This is the front cover and sensor carrier of a test drone, 20 a year. Coordinates are from the craft's centre on the floor, x rearward. It slides rearward over two frame plates, up to 74 mm wide, with outer faces at z = 125 and 141 mm, and over a deck topped at z = 173. M3 threads wait in the lower plate at (-89, ±31), and 6.4 mm pins on the battery tray's posts come down to the deck at (-14, ±32.5). The tray itself lies behind x = -27 and above z = 195. The two front arms leave sideways between the plates, behind x = -62. It carries two 19 mm cameras on M2 side screws at (-134, 186), centred at y = ±14, and a level 20 mm satellite receiver and 16 mm compass whose headings matter. A camera cup with a 65.2 mm flange and 50.4 mm body enters from the front, its axis through (-127, 0, 126.5) rising 30 degrees rearward; cooling air comes in there. Three M2 screws on a 58 mm circle hold the cup. A housing over the two cameras is held by M2 screws into inserts at (-140, ±30.5, 171), from the front, and (-118, ±24.5, 196), from above. The tail shell starts at x = 0. Rotor blades sweep 114 mm round (-140, ±163).

The part combines a thin skin with shelves, fences and lugs facing several ways. At 20 a year I sinter it in PA12 as one piece. The packed powder carries it without supports, and is brushed and blown out afterwards through the open rear and the intake. The skin is 2 mm thick, and its widest front corner stays nearly 8 mm from the blades.

The lower plate alone sets the height: two bosses at the chin bear on its underside and take the M3 screws. Elsewhere the shell clears the plates' faces by 0.6 mm, so it slides on without binding. Two 3 mm lugs pass over the deck, and the pins drop into their 6.9 mm holes.

The intake narrows from 73 to 66 mm over 16 mm and ends in a lip with a 51 mm hole, where the cup's flange seats. Each camera sits in a 19.3 mm gap between a central web and a 3 mm ear, and can be tilted on its screw. Fences 2 mm high, with 0.3 mm of play on each side, hold the receiver and compass square to the craft.

The part in FreeCAD (millimetres):

```python
"""Nose shell."""

import math
import FreeCAD as App
import Part
from FreeCAD import Vector


def sin(a): return math.sin(math.radians(a))


def cos(a): return math.cos(math.radians(a))


def tan(a): return math.tan(math.radians(a))


SIDES = (-1, 1)  # left, right
INSERT_HOLE = 3
PRINTED_M2, PRINTED_M3 = 2.5, 3.6  # clearance holes that outlast the printer's 0.25
ARM_Z = 128
ARM_T = 10
PLATE_T, PLATE_W, TOP_T, STANDOFF_L = 3, 37, 2, 30
BOTTOM_Z, MIDDLE_Z = ARM_Z - PLATE_T, ARM_Z + ARM_T
FLOOR_Z = MIDDLE_Z + PLATE_T
TOP_Z = FLOOR_Z + STANDOFF_L
UPPER_Z = TOP_Z + TOP_T


def both(points):
    """Each point on the left and on the right."""
    return [(p[0], s * p[1], *p[2:]) for p in points for s in SIDES]


WAIST_POSTS = both([(-14, 32.5)])
CHIN_SCREWS = both([(-89, 31)])
WALL, GAP = 2, 0.3
SLIDE_PLAY = 0.6  # a shell's height is set by the bottom plate alone, and it clears the other plates by this
NOSE_X, NOSE_Z, BROW_LEAN, CHIN_LEAN = -146, 159, 40, 30
SEAM_Z = 195
TRAY_FRONT = -27
CHIN_REAR = -62
SKIRT_Z = FLOOR_Z + SLIDE_PLAY


def brow(w, z, back=0): return (NOSE_X + (z - NOSE_Z) * tan(BROW_LEAN) + back, w, z)


def chin(w, z): return (NOSE_X + (NOSE_Z - z) * tan(CHIN_LEAN), w, z)


SKULL = [brow(35, 159), brow(38, 174), brow(28, 208), (-99, 34, 201), (-126, 42, 170), chin(35, 116), (-117, 39, 115), chin(23, 91),
         (CHIN_REAR, 23, 97), (CHIN_REAR, 39, 115), (-101, 44, 170), (CHIN_REAR, 42, 166), (-77, 39, 188), (CHIN_REAR, 38, 185), (CHIN_REAR, 30, 193)]
HOOD = [brow(29, 198, 1), brow(23, 226.5, 1), (-60, 26, 229), (-15, 29, 229), (-15, 33, 185), (-84, 31, 185)]
VISOR = [(-111, 17, 230), (-111, 17, 227), (-90, 25, 225), (-90, 25, 228), (-74, 21, 230.3), (-74, 21, 225)]
WAIST = [(-72, 37, 130), (-72, 37, 178), (-72, 29, 190), (-30, 39, 198), (-30, 40.5, 183), (-30, 39.5, 130), (10, 39, 198), (10, 40.5, 183), (10, 39.5, 130)]
EYEBROW = [(-98, 41, 170), (-66, 40, 174), (-66, 46.5, 163), (-38, 46, 160), (-36, 38, 168), (-19, 38, 160), (-24, 45, 155), (-23, 44, 134), (-18, 38, 134), (-66, 39, 134)]
INWARD = Vector(cos(CHIN_LEAN), 0, sin(CHIN_LEAN))
MOUTH = App.Placement(Vector(*chin(0, 126.5)),
                      App.Rotation(Vector(0, 1, 0), Vector(-sin(CHIN_LEAN), 0, cos(CHIN_LEAN)), INWARD, "ZXY"))  # z runs into the nose
MOUTH_R, THROAT_R, LIP_R, MOUTH_DEPTH, LIP_T, CUP_SCREW_R = 36.5, 33, 25.5, 16, 6, 29
CUP_DEPTH = 32
EYE_Y = 14
EYE_X = -134
EYE_Z = 186
EYE_W = 19
EAR_T = 3
HOUSING_FRONT_SCREWS, HOUSING_TOP_SCREWS = both([(-140, 30.5, 171)]), both([(-118, 24.5, 196)])  # faces of their inserts
TOP_WINDOW, SHELF_Z = [(24, 209), (20.5, 224)], 207
HOOD_SEAM = [(-86, 218), (-83, 197), (-58, 197), (-58, 198), (-82, 198), (-85, 218)]  # groove down and along each side of the hood
TEMPLE, RELIEF = [(-81, 194), (-75, 186), (-64, 188)], 0.6  # a sunk facet below it; the depth of all such facets
SATELLITE_X, SATELLITE, COMPASS_AT, COMPASS = -80, 20, (-76, 0, 100), 16  # the compass lies in the chin, 130 from the battery's leads
FENCE = (1.5, 2)
CHEEK_WINDOW = (-56, 174, 16, 21)  # x, z, length, height
ARCH = [(-61, 130), (-61, 153), (-52, 157), (-36, 155), (-30, 130)]  # recess over each front arm
LUG_L = 11
LUG_IN = 5.1
LUG_HOLE = 6.9
LEAD_IN = 0.6
LUG_T = 3


def facets(corners):
    """Outward normal and distance from the origin of each facet of the convex body through these corners."""
    corners = [Vector(*p) for p in corners]
    found = []
    for i, a in enumerate(corners):
        for j, b in enumerate(corners[:i]):
            for c in corners[:j]:
                normal = (b - a).cross(c - a)
                if normal.Length < 1e-6:
                    continue
                normal.normalize()
                for n in (normal, normal * -1):
                    d = n.dot(a)
                    if all(n.dot(p) < d + 1e-6 for p in corners) and all((n - m).Length > 1e-5 for m, _ in found):
                        found.append((n, d))
    return found


def core(corners, inset, mirrored=True):
    """The faceted body through these corners and their mirror images, with every facet set in."""
    planes = [(n, d - inset) for n, d in facets(both(corners) if mirrored else corners)]
    points = []
    for i, (n1, d1) in enumerate(planes):
        for j, (n2, d2) in enumerate(planes[:i]):
            line = n1.cross(n2)
            for n3, d3 in planes[:j]:
                det = line.dot(n3)
                if abs(det) < 1e-6:
                    continue
                p = (n2.cross(n3) * d1 + n3.cross(n1) * d2 + line * d3) * (1 / det)
                if all(n.dot(p) < d + 1e-6 for n, d in planes) and all((p - q).Length > 1e-5 for q in points):
                    points.append(p)
    faces = []
    for n, d in planes:
        ring = [p for p in points if abs(n.dot(p) - d) < 1e-5]
        if len(ring) < 3:  # this facet has shrunk away
            continue
        centre = Vector()
        for p in ring:
            centre = centre + p * (1 / len(ring))
        u = ring[0] - centre
        v = n.cross(u)
        ring.sort(key=lambda p: math.atan2(v.dot(p - centre), u.dot(p - centre)))
        faces.append(Part.Face(Part.makePolygon(ring + ring[:1])))
    return Part.makeSolid(Part.Shell(faces))


def skin(corners, radius=WALL):
    """The same body at full size, with rounded edges."""
    return core(corners, radius).makeOffsetShape(radius, 0.0001, inter=True, join=0)


def slab(x0, x1, y0, y1, z0, z1):
    return Part.makeBox(abs(x1 - x0), abs(y1 - y0), abs(z1 - z0), Vector(min(x0, x1), min(y0, y1), min(z0, z1)))


def rounded(points, radius):
    """A face in the XZ plane with this outline (x, z) and rounded corners."""
    corners = [Vector(x, 0, z) for x, z in points]
    arcs = []
    for i, corner in enumerate(corners):
        a = corners[i - 1] - corner
        b = corners[(i + 1) % len(corners)] - corner
        a.normalize()
        b.normalize()
        half = a.getAngle(b) / 2
        middle = a + b
        middle.normalize()
        setback = radius / math.tan(half)
        arcs.append((corner + a * setback, corner + middle * (radius / math.sin(half) - radius), corner + b * setback))
    edges = []
    for i, arc in enumerate(arcs):
        edges.append(Part.Arc(*arc).toShape())
        edges.append(Part.LineSegment(arc[2], arcs[(i + 1) % len(arcs)][0]).toShape())
    return Part.Face(Part.Wire(edges))


def across(shape, y0, y1):
    """A side view's shape (x, z) drawn out from y0 to y1, on the left and on the right."""
    left, right = [shape.translated(Vector(0, s * y0, 0)).extrude(Vector(0, s * (y1 - y0), 0)) for s in SIDES]
    return left.fuse(right)


def side_window(x, z, length, height, radius):
    x0, x1, z0, z1 = x - length / 2, x + length / 2, z - height / 2, z + height / 2
    return rounded([(x0, z0), (x1, z0), (x1, z1), (x0, z1)], radius)


def sunk(points, *bodies):
    """What is taken from both sides of these bodies to sink a facet of this outline."""
    layer = across(rounded(points, 0.3), 20, 55)
    for body in bodies:
        layer = layer.cut(core(body, RELIEF))
    return layer


def module_seat(place, side, depth, entry=0):
    """A level pad whose fence sets a taped module's place and heading; it is open toward +x or -x where the module slides in."""
    wall, height = FENCE
    x, y, z = place
    outer, inner = side / 2 + GAP + wall, side / 2 + GAP
    seat = slab(x - outer, x + outer, y - outer, y + outer, z - depth, z + height)
    seat = seat.cut(slab(x - inner, x + inner, y - inner, y + inner, z, z + height))
    if entry:
        x += entry * side / 2
        seat = seat.cut(slab(x - inner, x + inner, y - inner, y + inner, z, z + height))
    return seat


def at_height(points, z):
    return [Vector(x, y, z) for x, y in points]


def lugs(points, body):
    """Tabs that grow from this body's wall and slide over the top plate, with a ramp at each end, for the spigots of the tray's posts."""
    (x, y), low = points[-1], UPPER_Z + SLIDE_PLAY
    x0, x1, ramp = x - LUG_L / 2, x + LUG_L / 2, 2 * LEAD_IN
    outline = [(x0 + ramp, low), (x1 - ramp, low), (x1, low + ramp), (x1, low + LUG_T), (x0, low + LUG_T), (x0, low + ramp), (x0 + ramp, low)]
    side = Part.Face(Part.makePolygon([Vector(px, 0, pz) for px, pz in outline]))
    tabs = across(side, y - LUG_IN, 50).common(core(body, WALL / 2))
    for p in at_height(points, low + LUG_T):
        tabs = tabs.cut(Part.makeCylinder(LUG_HOLE / 2, LUG_T + 2, p - Vector(0, 0, LUG_T + 1)))
        tabs = tabs.cut(Part.makeCone((LUG_HOLE + LEAD_IN) / 2, 0, (LUG_HOLE + LEAD_IN) / 2, p, Vector(0, 0, -1)))
    return tabs


def cup_screws():
    return [(CUP_SCREW_R * cos(a), CUP_SCREW_R * sin(a)) for a in (90, 210, 330)]


def in_mouth(x, y, z):
    return MOUTH.multVec(Vector(x, y, z))


def make_nose_shell():
    ahead, down = Vector(1, 0, 0), Vector(0, 0, -1)
    inside = core(SKULL, WALL / 2)
    # wall of the round intake
    fittings = Part.makeCone(MOUTH_R + WALL, THROAT_R + WALL, MOUTH_DEPTH, in_mouth(0, 0, 0), INWARD)
    fittings = fittings.fuse(Part.makeCone(THROAT_R + WALL, THROAT_R, LIP_T, in_mouth(0, 0, MOUTH_DEPTH), INWARD))
    for p in at_height(CHIN_SCREWS, BOTTOM_Z - 1):  # bosses with a lead-in for the bottom plate
        fittings = fittings.fuse(Part.makeCylinder(5, 34, p, down))
        fittings = fittings.fuse(Part.makeCone(5, 4, 1, p))
    fittings = fittings.fuse(module_seat(COMPASS_AT, COMPASS, 8))
    for p in HOUSING_FRONT_SCREWS:
        fittings = fittings.fuse(Part.makeCylinder(3.4, 12, Vector(*p), ahead))
    fittings = fittings.common(inside).removeSplitter()

    # for the satellite receiver
    shelf = slab(-110, -66, -35, 35, SHELF_Z - WALL, SHELF_Z)
    shelf = shelf.fuse(module_seat((SATELLITE_X, 0, SHELF_Z), SATELLITE, 1, entry=1))
    shelf = shelf.common(core(HOOD, WALL / 2)).removeSplitter()

    seams = sunk(HOOD_SEAM, HOOD).cut(core(SKULL, 0))
    seams = seams.fuse(sunk(TEMPLE, SKULL, HOOD, WAIST))

    ear = [brow(0, 170, 1)[::2], (EYE_X - 4, 178), (EYE_X - 5, 190), (EYE_X, 193), brow(0, 194, 1)[::2]]

    nose = skin(SKULL)
    for body in (WAIST, HOOD):
        nose = nose.fuse(skin(body))
    nose = nose.fuse(skin(VISOR, 1))
    for s in SIDES:
        nose = nose.fuse(core([(x, s * y, z) for x, y, z in EYEBROW], 0, mirrored=False))
    nose = nose.removeSplitter()
    for body in (SKULL, WAIST, HOOD):
        nose = nose.cut(core(body, WALL))
    nose = nose.cut(slab(-GAP, 20, -60, 60, 100, 240))  # seam to the tail
    nose = nose.cut(slab(TRAY_FRONT, 20, -60, 60, SEAM_Z, 240))  # seat of the tray
    nose = nose.cut(slab(CHIN_REAR + 0.1, 20, -60, 60, 100, SKIRT_Z))  # clear of the arms
    nose = nose.cut(slab(-80, -50, -PLATE_W - 0.4, PLATE_W + 0.4, BOTTOM_Z - SLIDE_PLAY, SKIRT_Z))  # the plates pass here
    nose = nose.cut(across(rounded(ARCH, 4), 41, 55))
    nose = nose.cut(across(side_window(*CHEEK_WINDOW, 4), 30, 55))
    nose = nose.cut(seams)
    nose = nose.fuse(fittings).removeSplitter()
    nose = nose.fuse(shelf).removeSplitter()
    nose = nose.fuse(lugs(WAIST_POSTS, WAIST)).removeSplitter()

    # the intake, with the seat of the camera cup
    flare = (MOUTH_R - THROAT_R) / MOUTH_DEPTH
    nose = nose.cut(Part.makeCone(MOUTH_R + 5 * flare, THROAT_R, MOUTH_DEPTH + 5, in_mouth(0, 0, -5), INWARD))
    nose = nose.cut(Part.makeCylinder(LIP_R, CUP_DEPTH, in_mouth(0, 0, 0), INWARD))
    nose = nose.cut(Part.makeCone(LIP_R + 0.6, LIP_R, 0.6, in_mouth(0, 0, MOUTH_DEPTH), INWARD))

    # window under the visor
    window = rounded([(-w, z) for w, z in TOP_WINDOW] + TOP_WINDOW[::-1], 2.5)
    window = window.rotated(Vector(0, 0, 0), Vector(0, 0, 1), 90).translated(Vector(-115, 0, 0))
    nose = nose.cut(window.extrude(Vector(30, 0, 0)))
    for s in SIDES:  # openings behind the two cameras
        nose = nose.cut(slab(-140, -112, s * (EYE_Y - EYE_W / 2 - 0.3), s * (EYE_Y + EYE_W / 2), 173, 190))
    nose = nose.fuse(across(rounded(ear, 1), EYE_Y + EYE_W / 2, EYE_Y + EYE_W / 2 + EAR_T)).removeSplitter()
    half = EYE_Y - EYE_W / 2 - 0.3
    nose = nose.fuse(rounded(ear, 1).translated(Vector(0, -half, 0)).extrude(Vector(0, 2 * half, 0))).removeSplitter()

    for screws, way, length in ((HOUSING_FRONT_SCREWS, ahead, 8), (HOUSING_TOP_SCREWS, down, 9)):
        for p in screws:
            nose = nose.fuse(Part.makeCylinder(3.2, length, Vector(*p), way))
        nose = nose.removeSplitter()
        for p in screws:
            nose = nose.cut(Part.makeCylinder(INSERT_HOLE / 2, 6, Vector(*p), way))
    nose = nose.cut(Part.makeCylinder(PRINTED_M2 / 2, 60, Vector(EYE_X, -30, EYE_Z), Vector(0, 1, 0)))
    for x, y in cup_screws():
        nose = nose.cut(Part.makeCylinder(INSERT_HOLE / 2, LIP_T + 1, in_mouth(x, y, MOUTH_DEPTH), INWARD))
    for p in at_height(CHIN_SCREWS, BOTTOM_Z - 40):
        nose = nose.cut(Part.makeCylinder(PRINTED_M3 / 2, 41, p))
        nose = nose.cut(Part.makeCylinder(3.2, 34, p))
    return nose.removeSplitter()


result = make_nose_shell()
Part.show(result)
```
